- Closes the gap between a chiller's top cover and the well round its filler, so that spilled coolant runs into the well and not into the cabinet.
- Top cover: powder-coated 1 mm steel with a round 115 mm hole. The seal should not show inside the hole.
- Well: a flat plastic rim, concentric with the hole, from 112 to 132 mm in diameter. It lies 4 mm below the cover's underside.
- The reservoir that carries the well stands on a soft pad, so the gap varies a little from unit to unit.
- The cover comes off for service and goes back on the same seal. Two pegs hold its front edge, so it slides 6 mm to the rear before it lifts, and 6 mm forward as it goes back. It is 486 mm long, and the hole's centre lies 171 mm behind its front edge.
- Splashes of water and ethylene glycol, at room temperature.
- One per chiller, 2,000 a year.

The gap is 4 mm but not exact, so the seal has to be soft and clearly thicker than the gap. A flat ring of 6 mm foam is squeezed by 2 mm, a third of its thickness, and keeps touching both faces if the gap opens by a millimetre. The foam is closed-cell. An open-cell foam would soak up the coolant and pass it on.

The ring runs from 116 to 132 mm in diameter. Its inner edge lies 0.5 mm behind the edge of the cover's hole, out of sight, and its outer edge ends with the well's rim. That gives a contact 8 mm wide all round.

It is glued to the cover, so it lifts off with it and returns to the same place. If the cover slid level, the foam would drag over the well's rim and could catch on its edge. The cover's rear edge is therefore held 20 mm up during the slide. The ring starts 171 - 66 = 105 mm behind the front edge, so all of it rises by at least 20 x 105 / 486 = 4.3 mm. That is 2.3 mm more than its squeeze, which leaves room for a narrower gap and for the play of the pegs. A flat ring needs only a steel-rule die and sheet foam.

The part in CadQuery (millimetres):

```python
"""Well seal."""

import cadquery as cq

FILL_HOLE = 115
FOAM = 6

WELL_RIM = 66
d = 2 * WELL_RIM
bore = FILL_HOLE + 1
height = FOAM

result = cq.Workplane("XY").circle(d / 2).circle(bore / 2).extrude(height)
```
